A hydraulic motor turns a concrete spout through a pinion and a large gear. Design the support that holds this motor above a steel deck.

- Datum: the motor's axis, and the level face on which its mounting plate lies. The deck's top is 98 mm below that face.
- The gear's axis is 158 mm away, toward -y. Round it stands a housing of 108 mm radius, taller than the support.
- The motor hangs below the face: an 80 mm square flange, 16 mm thick, then a 90 mm round body that passes through a 96 mm square opening in the deck.
- Its mounting plate, 142 × 96 × 6 mm, takes four M8 bolts at 116 (x) by 64 mm (y). It must slide 4 mm either way along y on the support, to set the gears 158 mm apart wherever welding leaves the support.
- The deck ends at y = +90 mm.
- Peak tooth force: 5.7 kN along x, 36 mm above the face, and 2.1 kN along +y.
- Quantity: 60 a year, one per machine.

The tooth force pushes sideways, so the support is a bridge with a leg on either side of the motor. I laser-cut it from 8 mm S355 and bend it twice, with 12 mm inside radius. The legs are 176 mm apart inside and 116 mm deep along y.

Treated as a portal frame, each leg sees 5.7 kN × 98 mm / 4 = 140 N m. Over 116 × 8² / 6 = 1,237 mm³ that is about 113 MPa.

The housing comes within 50 mm of the motor's axis, and the flange already takes 40 mm plus its slide. No useful strip of metal fits there, so the 92 mm notch is open on that side. The bolted mounting plate ties the two sides together across it. The notch leaves 6 mm beside the flange and 8 mm behind it, enough for the adjustment. With the gears 158 mm apart, the mounting plate's edge is 50 - 48 = 2 mm from the housing, and the motor's body is 48 - 45 = 3 mm from the edge of the deck's opening. The motor can't use the full 4 mm from there, nor does it need to: the slide makes up for the support's place, and toward the gear the module 4 teeth would jam on their flanks before they used up the 4 / 4 = 1 mm of clearance at their tips. The four M8 threads are tapped in the plate, and the legs are welded to the deck.

The part in FreeCAD (millimetres):

```python
"""Motor stand. The slew motor hangs in its notch from a motor plate, which slides on z = 0 to set the backlash."""

import FreeCAD as App
import Part
from FreeCAD import Vector

ORBIT_SQUARE = 80
PLATE_HOLES = (116, 64)
RAIL_TOP = 632
DECK_T = 10
DECK_TOP = RAIL_TOP + DECK_T
STAND_Z = 740
STAND_T = 8
STAND_W = 176
STAND_Y = (-46, 70)


def grid(wide, long):
    return [(x * wide / 2, y * long / 2) for x in (-1, 1) for y in (-1, 1)]


def arch(half, foot, top, radius):
    """A block along the stand, from foot to top, with its two long top edges rounded."""
    block = Part.makeBox(2 * half, STAND_Y[1] - STAND_Y[0], top - foot, Vector(-half, STAND_Y[0], foot))
    edges = [e for e in block.Edges if abs(e.CenterOfMass.x) > half - 0.01 and e.CenterOfMass.z > top - 0.01]
    return block.makeFillet(radius, edges)


def rounded(x0, x1, y0, y1, radius, z0, height):
    """A block with its four upright edges rounded."""
    block = Part.makeBox(x1 - x0, y1 - y0, height, Vector(x0, y0, z0))
    edges = [e for e in block.Edges if abs(e.CenterOfMass.z - z0 - height / 2) < 0.01]
    return block.makeFillet(radius, edges)


half, foot, notch = STAND_W / 2, DECK_TOP - STAND_Z, ORBIT_SQUARE / 2 + 6
stand = arch(half + STAND_T, foot, 0, 2.5 * STAND_T)
stand = stand.cut(arch(half, foot, -STAND_T, 1.5 * STAND_T))
stand = stand.cut(rounded(-notch, notch, 2 * STAND_Y[0], notch + 2, 10, -STAND_T, STAND_T))
for x, y in grid(*PLATE_HOLES):
    stand = stand.cut(Part.makeCylinder(4, STAND_T, Vector(x, y, -STAND_T)))  # M8

result = stand
Part.show(result)
```
